Two of the four rotors on a 44 g indoor quadcopter turn clockwise, seen from above, and this is their black propeller; 400,000 are needed a year. It must grip a plain 1 mm shaft that stands 5.5 mm out of the motor's top face, taken as z 0, and come off by hand. A collar round the shaft, with a 4 mm hole, ends at z 1.2; a guard's collar ends at z 1.7 and its strut at z 1.2, and the strut rises from 26.6 mm out. The rotor's axis is 46 mm from that of a body of 23 mm radius, which should stay out of the airstream. Each rotor lifts 0.11 N at 22,000 rpm and 0.19 N at 30,000 rpm, with 1.1 mN m at most, and will often strike furniture and fingers.

Blades that hit furniture must bend and spring back, so the material is polypropylene, moulded with a twisted parting.

The diameter is 48 mm: the disc then overlaps the body by 1 mm and clears the rising strut by more than 2 mm. The two blades are up to 7.9 mm wide. Their pitch falls from 31° at the root to about 12° at the tip. At 17 mm radius and 22,000 rpm the blade moves at 39 m/s through air drawn down at 5 m/s, an inflow of 7°, so its 14.5° leaves about 7° to lift with.

Most of the blade is 0.9 mm thick, so that the plastic fills it to the tip. The bore is 0.95 mm and grips the shaft over about 4 mm by friction alone. The hub's neck is slim enough to enter the collar's hole.

The part in build123d (millimetres):

```python
"""Propeller A, on the rotor's axis. Here z counts from the ground under the quadcopter's feet: the motor's top face, z 0 in the brief, lies at z 22.8."""

import math
from build123d import *

DRAFT = 1
PROP_R, PROP_HUB_R, PROP_NECK_R = 24, 2.3, 1.6
PROP_FOOT_Z, PROP_HUB_Z, PROP_TOP = 23.8, 25.6, 30.5
DIMPLE_R, DIMPLE_DEPTH = 0.55, 1.2
PROP_BORE_R = 0.475  # off a ground core pin, 0.05 tight on the shaft
PLANFORM = [(1, 1.7), (3, 2.25), (6, 3.05), (10, 3.75), (14, 3.95), (18, 3.55), (21, 2.8), (23.2, 1.5)]  # radius, half chord
BLADE = [(1, 27.1, 31, 1.1), (5, 27.2, 25, 1), (9, 27.35, 20, 0.9), (13, 27.5, 17, 0.9), (17, 27.65, 14.5, 0.9), (21, 27.8, 12.5, 0.9),
         (23, 27.9, 12, 0.8), (24.5, 27.95, 11, 0.3)]  # radius, height, pitch angle, and the thickness that fills the mould
AEROFOIL = [(1, 0), (0.88, 0.65), (0.55, 0.97), (0, 1), (-0.55, 0.8), (-1, 0)]  # from the leading edge back: share of the half chord, and of the swell over the edge
CAMBER, BLADE_EDGE, BLADE_TRIM = 0.02, 0.2, 0.15  # the sections run this far past the outline
MOTOR_L = 16
MOTOR_Z = 6.8
SHAFT_OUT = 5.5
MOTOR_TOP = MOTOR_Z + MOTOR_L
DOWN = (Align.CENTER, Align.CENTER, Align.MAX)


def level(z):
    return Plane.XY.offset(z)


def lean(height, angle=DRAFT):
    return height * math.tan(math.radians(angle))


def polar(radius, angle):
    return radius * math.cos(math.radians(angle)), radius * math.sin(math.radians(angle))


def edges_at(part, z, radius=None):
    """The edges that lie at one height; with a radius, only arcs of that size."""
    flat = [e for e in part.edges() if all(abs(e.position_at(t).Z - z) < 1e-4 for t in (0, 0.5, 1))]
    return [e for e in flat if radius is None or e.geom_type == GeomType.CIRCLE and abs(e.radius - radius) < 0.02]


def turned(points, x=0, start=0, sweep=360):
    """A section of (radius, z) points, revolved about an upright axis at x."""
    with BuildPart() as body:
        with BuildSketch(Plane((x, 0, 0), x_dir=polar(1, start), z_dir=polar(1, start - 90))):
            Polygon(*points, align=None)
        revolve(axis=Axis((x, 0, 0), (0, 0, 1)), revolution_arc=sweep)
    return body.part


def half_chord(radius):
    """Of the blade's outline; past its last point the sections keep their width."""
    for (r0, h0), (r1, h1) in zip(PLANFORM, PLANFORM[1:]):
        if radius <= r1:
            return h0 + (h1 - h0) * (radius - r0) / (r1 - r0)
    return PLANFORM[-1][1]


def blade_height(station, y, hand):
    """The blade's middle surface; the leading edge is the higher one."""
    _, z, angle, _ = station
    return z + hand * lean(y, angle) - CAMBER * y * y


hand = -1

with BuildPart() as blade:
    for station in BLADE:
        with BuildSketch(Plane.YZ.offset(station[0])):
            with BuildLine():
                reach, swell = hand * (half_chord(station[0]) + BLADE_TRIM), station[3] - BLADE_EDGE
                across = [(reach * along, (BLADE_EDGE + share * swell) / 2) for along, share in AEROFOIL]
                back, face = [Spline([(y, blade_height(station, y, hand) + side * half) for y, half in across]) for side in (1, -1)]
                Line(back @ 0, face @ 0)
                Line(back @ 1, face @ 1)
            make_face()
    loft()
    with BuildSketch(level(PROP_FOOT_Z)):
        with BuildLine():
            outline = Spline(*[(r, -half) for r, half in PLANFORM], (PROP_R, 0), *PLANFORM[::-1])
            Line(outline @ 1, outline @ 0)
        make_face()
    extrude(amount=PROP_TOP - PROP_FOOT_Z, dir=(0, 0, 1), mode=Mode.INTERSECT)
shaft_top = MOTOR_TOP + SHAFT_OUT
with BuildPart() as prop:
    add(turned([(0, PROP_FOOT_Z), (PROP_NECK_R - 0.05, PROP_FOOT_Z), (PROP_NECK_R, PROP_HUB_Z - 0.4), (PROP_HUB_R, PROP_HUB_Z),
                (PROP_HUB_R, shaft_top + 0.2), (PROP_HUB_R - 0.06, PROP_TOP), (0, PROP_TOP)]))
    fillet(edges_at(prop, PROP_TOP), 0.45)
    with PolarLocations(0, 2):
        add(blade.part)
    add(turned([(0, PROP_FOOT_Z), (PROP_BORE_R + 0.3, PROP_FOOT_Z), (PROP_BORE_R, PROP_FOOT_Z + 0.3), (PROP_BORE_R, shaft_top), (0, shaft_top)]),
        mode=Mode.SUBTRACT)
    with Locations((0, 0, PROP_TOP)):
        Cone(DIMPLE_R - 0.05, DIMPLE_R, DIMPLE_DEPTH, align=DOWN, mode=Mode.SUBTRACT)

result = prop.part
```
